Inside a robot's screw actuator, a hollow rod links the ball nut to the end fitting. Distances are from the nut's front face, in mm.

- Nut: a nose with an M18 x 1 thread, 10 long.
- Screw: 12 across; it runs up to 211 into the rod when the actuator is closed.
- End fitting: its seat is at 213, with an M20 x 1.5 thread 16 deep behind it.
- Guide: a plain bush of 22 bore and a wiper slide over the rod, the bush between 7 and 207.
- Thrust: 2 kN lasting and 3.5 kN at peak, both ways. The screw's torque, 2.8 N m at peak, must not loosen the nut.
- Distance between the actuator's pivots when open: 540.
- Sixteen a year.

The bush fixes the outside at 22 mm, turned to 21.94, and the screw asks for a hole right through. A 14 mm bore clears the screw by 1 mm. At the nut's end an M18 thread leaves a wall of only 2 mm, with a set screw through it, so I choose 42CrMo4 over aluminium. It also wears better under the wiper. It is blackened.

The weakest section is the relief behind the front thread, 17.8 mm outside and 14 inside: 3500 / 95 = 37 MPa. Buckling is remote; a rod 21.94 mm outside and 14 inside over the full 540 mm would carry about 67 kN.

The rod is 227 mm long, turned against the tailstock and drilled from each end. Its front shoulder, at 213 mm, seats on the fitting, and 14 mm of relief and thread go inside. An M3 hole, 5 mm from the rear end, takes the set screw that locks the nut's thread.

CAD program (OpenSCAD, mm):

```openscad
// Rod.

$fn = 96;
eps = 0.01;

CLOSED = 352;
LEAD_IN = 0.5;
// these and the rod's count from the pivot in the end fitting, 313 ahead of the nut's front face
NUT_Z = [9 - CLOSED, 39 - CLOSED];
NUT_THREAD = [18, 1, 10];
NUT_ROOM = 14;
ROD_D = 22;
ROD_BORE = 14;
ROD_SHOULDER = -100;
ROD_THREAD = [20, 1.5, 14];
NUT_LOCK_Z = NUT_Z[1] + 5;

// The chamfered end of a round, for a profile that runs toward +z: way is -1 at its start and 1 at its end.
function shaft_end(d, z, way) =
    let (face = [d / 2 - LEAD_IN, z], side = [d / 2, z - way * LEAD_IN])
    way < 0 ? [face, side] : [side, face];

ROD_FIT = ROD_D - 0.06;
ROD_END = ROD_SHOULDER + ROD_THREAD[2];
ROD_RELIEF = [17.8, ROD_SHOULDER + 3];
ROD_OUTSIDE = concat(
    shaft_end(ROD_FIT, NUT_Z[1], -1),
    shaft_end(ROD_FIT, ROD_SHOULDER, 1),
    [
        [ROD_RELIEF[0] / 2, ROD_SHOULDER],
        [ROD_RELIEF[0] / 2, ROD_RELIEF[1]],
        [ROD_THREAD[0] / 2, ROD_RELIEF[1]],
        [ROD_THREAD[0] / 2, ROD_END - 1],
        [ROD_THREAD[0] / 2 - 1, ROD_END]
    ]
);

module rod() {
    difference() {
        rotate_extrude()
            polygon(concat(ROD_OUTSIDE, [[ROD_BORE / 2, ROD_END], [ROD_BORE / 2, NUT_Z[1]]]));
        translate([0, 0, NUT_Z[1] - eps])
            cylinder(d = NUT_THREAD[0], h = NUT_ROOM + eps);
        translate([-ROD_D / 2, 0, NUT_LOCK_Z])
            rotate([0, 90, 0])
                cylinder(d = 3, h = ROD_D / 2);
    }
}

rod();
```
